A drone needs 200 of these a year, to carry its spray booms and let the liquid hose into them. Measured from the upright swivel axis, the boom is a tube of 14 x 1.5 mm that starts at 32 mm and runs outward along x, with upright 3.2 mm holes at 40 mm. A 6 mm hose in an 8 mm rubber sleeve arrives from the side, and must get into the boom without a sharp bend. The fixed half of the joint lies across the plane z = 0, behind a washer of 18 x 1.2 mm. It is 19 mm round, with a shoulder 10 mm from the axis. An M5 bolt stands fixed in it. The boom swings 45° each way to a stop. A 50 N push at the nozzle, 495 mm out, must bend nothing. Spray is everywhere.

A hose hole in the boom's wall would weaken the tube where it bends most. So the hose enters through this piece, in the solid length between the lug and the boom. An 8 mm hole slants in at 40° to the boom's line and meets an 11 mm bore, the same as the boom's inside, so the hose turns gently.

The blank is a flat bar of 50 x 20 mm, as the stop ears stand outside the 19 mm round. It is turned to that round from the ears outward, milled elsewhere, and bored to 14.1 mm for 20 mm of boom. Two short M3 screws, from above and below, key the boom. They end in its wall and leave the bore to the hose.

The lug is milled to 6.4 mm, with a plain 5.1 mm hole that turns on the bolt. The push gives 50 N x 495 mm = 25 N·m, about 350 MPa beside that hole, so the material is 7075-T6, anodised. The 45° flats on the lug's end can't stop the swing against the fixed half's shoulder: their lever about the axis is at most 3.4 mm, so a sideways push of 25 N·m would put about 7 kN on the bolt, and a stainless M5 yields in shear at about 3.7 kN. So two ears stop it. They meet the fixed half's ears 20 to 24 mm from the axis, which brings the force down to 1.25 kN at most, and about 150 MPa at an ear's root. They lie from 5 to 10 mm above the plane z = 0, and so pass 1 mm above the hose's sleeve. The flats are cut back by 0.4 mm, so that the ears meet first.

The fixed half's designer is asked for the same ears, mirrored in the plane x = 0 and at the same height, and for flats cut back by 0.4 mm too. Without that, the fixed half's flats still meet this piece's shoulder first, and the bolt yields.

The model, in CadQuery:

```python
"""Boom knuckle. The half that swings. Two short screws key the boom and leave its bore to the hose."""

from math import cos, radians, sin, tan
import cadquery as cq

LEAD_IN = 0.5
KEY_D = 3
BOOM_D = 14
BOOM_WALL = 1.5
BOOM_SWING = 45
KNUCKLE_D = 19
KNUCKLE_SHOULDER = 10
KNUCKLE_LUG = 7
FRICTION_T = 1.2
BOOM_SEAT, BOOM_KEY_X = (32, 52), 40
EAR_R, EAR_Z, EAR_END, FLAT_BACK = (20, 24), (5, 10), 20, 0.4  # the ears stop the swing far from the bolt, above the hose; the lug's flats stay clear
HOSE_HOLE_X, HOSE_HOLE_D, HOSE_HOLE_ANGLE, HOSE_BORE_X = 30, 8, 40, 26  # the hose enters through the solid knuckle, so the tube stays whole


def polar(r, angle):
    return r * cos(radians(angle)), r * sin(radians(angle))


def rod(start, way, d, length):
    """A round feature, from a point along a direction."""
    return cq.Workplane(cq.Plane(origin=start, normal=way)).circle(d / 2).extrude(length)


def knuckle_plan(length):
    """The lug: at the ends of the swing its two flats stay just clear of the other knuckle's shoulder."""
    r, half = KNUCKLE_SHOULDER, KNUCKLE_D / 2 + 1
    start = polar(r - FLAT_BACK, 180 - BOOM_SWING)
    end = (start[0] + (half - start[1]) * tan(radians(BOOM_SWING)), half)
    nose = polar(r - 0.3, 180 - BOOM_SWING + 10)
    return (
        cq.Workplane("XY")
        .moveTo(*nose)
        .threePointArc((0.3 - r, 0), (nose[0], -nose[1]))
        .lineTo(start[0], -start[1])
        .lineTo(end[0], -half)
        .lineTo(length, -half)
        .lineTo(length, half)
        .lineTo(*end)
        .lineTo(*start)
        .close()
    )


def knuckle_blank(seat, end):
    """Half of the boom's swivel, which stands on z, with the tube's seat on +x."""
    knuckle = rod((-KNUCKLE_SHOULDER, 0, 0), (1, 0, 0), KNUCKLE_D, KNUCKLE_SHOULDER + end)
    knuckle = knuckle.intersect(knuckle_plan(end).extrude(KNUCKLE_D, both=True))
    for z in (FRICTION_T / 2 - 30, KNUCKLE_LUG):
        knuckle = knuckle.cut(
            cq.Workplane("XY", origin=(KNUCKLE_SHOULDER - 30, 0, z)).box(30, 30, 30, centered=(False, True, False))
        )
    knuckle = knuckle.cut(rod((seat, 0, 0), (1, 0, 0), BOOM_D + 0.1, end))
    # The chamfer at the mouth of the bore.
    return knuckle.faces(">X").edges(cq.selectors.RadiusNthSelector(0)).chamfer(LEAD_IN)


def stop_ears():
    """Outline of both ears. Their lands point at the axis, and lie flat on the fixed half's mirrored ears at the ends of the swing."""
    inner, outer = [polar(r, 90 - BOOM_SWING / 2) for r in EAR_R]
    side = [(EAR_END, outer[1]), outer, inner, (KNUCKLE_SHOULDER, KNUCKLE_D / 2)]
    return side + [(x, -y) for x, y in side[::-1]]


ears = cq.Workplane("XY", origin=(0, 0, EAR_Z[0])).polyline(stop_ears()).close().extrude(EAR_Z[1] - EAR_Z[0])

result = (
    knuckle_blank(*BOOM_SEAT)
    .union(ears)
    .cut(rod((HOSE_BORE_X, 0, 0), (1, 0, 0), BOOM_D - 2 * BOOM_WALL, BOOM_SEAT[0]))
    .cut(rod((HOSE_HOLE_X, 0, 0), (*polar(-1, HOSE_HOLE_ANGLE), 0), HOSE_HOLE_D, 2 * BOOM_D))
    .copyWorkplane(cq.Workplane("XY", origin=(0, 0, EAR_Z[1])))
    .pushPoints([(0, 0)])
    .hole(2 * 2.55)
    .pushPoints([(BOOM_KEY_X, 0)])
    .hole(KEY_D)
)
```
